We need 900 a year of a nut that fingers can turn. On a drone's arm, an M3 bolt passes level through a 29 mm wide aluminium socket and the tube inside it, so that the tube can't turn or pull out. The nut goes on the bolt's far end.

Take the socket's side as zero: the bolt stands 6 mm out of it. That side is flat from 12.5 mm below the bolt's axis to 2.5 mm above, where it begins to round away. A separate screw clamps the tube, so this joint only needs finger tightness, but it shakes at up to 97 Hz. The bolt has a nylon locking patch. The bolt's end shouldn't catch sleeves or leads. Used outdoors.

Finger tightness is enough, so the nut's size follows from grip and not from strength. I make it 12 mm across and 8 mm long. The bolt fills 6 mm of the M3 thread, two diameters, which is ample in aluminium, and its end stays 2 mm inside, where it can't catch anything.

The thread runs right through, so there is no blind bottom to clear. The inner face is plain and flat; it bears on the flat part of the socket beside and below the bolt. The outer rim has a 1.5 mm chamfer for the fingers. A smooth rim would slip in the fingers before it turned against the bolt's patch: a 40 N pinch at a friction of 0.3 gives 0.3 × 40 × 12 = 144 N mm, about 0.14 N m, and a new patch on M3 can drag with up to about 0.4 N m. So the 6.5 mm of straight rim has a straight knurl of 0.8 mm pitch, 12 mm over its crests, with 47 grooves 0.35 mm deep; a new patch that still drags too hard is run in once with padded pliers on the knurl.

A round piece like this is turned from 6061-T6 bar: faced, knurled, drilled, tapped and parted off in one set-up, then anodised against weather. The locking patch on the bolt deals with vibration, so the nut needs no locking feature.

The model, in FreeCAD:

```python
"""Thumb nut. On the bolt that pins the tube in its socket."""

import FreeCAD as App
import Part
from FreeCAD import Vector

KNOB_D = 12
KNOB_L = 8
KNOB_CHAMFER = 1.5
KNURL_GROOVES = 47  # 0.8 pitch round the rim
KNURL_SQUARE = 0.5  # a square on its corner cuts each 90 degree groove, 0.35 deep
Z = Vector(0, 0, 1)


nut = Part.makeCylinder(KNOB_D / 2, KNOB_L)
top_edges = [e for e in nut.Edges if e.CenterOfMass.z > KNOB_L - 0.01]
nut = nut.makeChamfer(KNOB_CHAMFER, top_edges)

# the straight knurl
groove = Part.makeBox(
    KNURL_SQUARE, KNURL_SQUARE, KNOB_L, Vector(-KNURL_SQUARE / 2, -KNURL_SQUARE / 2, 0)
)
groove.rotate(Vector(0, 0, 0), Z, 45)
groove.translate(Vector(KNOB_D / 2, 0, 0))
grooves = [
    groove.rotated(Vector(0, 0, 0), Z, i * 360 / KNURL_GROOVES)
    for i in range(KNURL_GROOVES)
]
nut = nut.cut(grooves)

bore = Part.makeCylinder(3 / 2, KNOB_L)
nut = nut.cut(bore)

result = nut
Part.show(result)
```
